In the joint brake of a robot arm, this part sits loose on a 14.96 mm motor shaft, squeezed between two friction linings of 16 mm bore and 22 mm outside diameter by up to 85 N. It turns with the shaft at up to 6,000 rpm until a round pin head, 7.5 mm across and 1.5 mm high with its centre 22 mm from the shaft's axis, rises to its level and must catch it within 60° of turn; then it stands still while the linings slip at up to 0.66 N·m. While the brake is released, the 2.5 mm rod that holds the pin down stands through the star's level, on the pin's centre line, so nothing may reach beyond 41 mm across. The friction must stay even over the years, and 18,000 are needed a year.

Catching within 60° asks for six arms. At 40 mm across, their tips overlap the pin's head by 20 − 18.25 = 1.75 mm, and at 1.5 mm thick they meet its full height. They pass the rod with 20.75 − 20 = 0.75 mm to spare, less 0.07 mm for the star's play on the shaft.

The 23 mm hub covers the 22 mm linings completely. The 15.1 mm bore lets the star turn freely on the shaft.

At 0.66 N·m the head presses on an arm with about 41 N, at a lever of 16 mm. An arm 4 mm wide then bends at its root with roughly 41 × 8 / 4 = 82 MPa. The blow of a catch is far harder, so the steel is 420 stainless, hardened to 46 HRC, and the corners have 1 mm radii.

That is not enough at full speed. At 6,000 rpm (628 rad/s) the star, with 8.7 × 10⁻⁷ kg·m², carries 0.17 J, and an arm stores only about 0.02 J before it yields at some 1,300 MPa. Such a catch can bend an arm for good. Even at 2,000 rpm the star carries 0.02 J, all that an arm can take. The drive's designer is therefore asked to slow the motor below 1,000 rpm before the pin rises, where 0.005 J is left, a quarter of that. This is asked for a power failure too: the slowing motor then feeds the drive, which holds the pin down meanwhile, but lets it rise at once if the motor doesn't slow. A star caught faster, as when the drive itself fails, must be replaced.

A compound die suits the flat outline at 18,000 a year. Both faces are ground after hardening, since they are the friction surfaces.

The model, in build123d:

```python
"""Brake star."""

from build123d import *

SHAFT_D = 15.0
CLUTCH_PLAY = 0.1
STAR_D, STAR_HUB, STAR, STAR_ARM, STAR_ARMS = 40.0, 23.0, 1.5, 4.0, 6

with BuildPart() as star:
    with BuildSketch() as outline:
        Circle(STAR_HUB / 2)
        with PolarLocations(STAR_D / 4, STAR_ARMS):
            Rectangle(STAR_D / 2, STAR_ARM)
        fillet(outline.vertices(), 1)
        Circle((SHAFT_D + CLUTCH_PLAY) / 2, mode=Mode.SUBTRACT)
    extrude(amount=STAR)

result = star.part
```
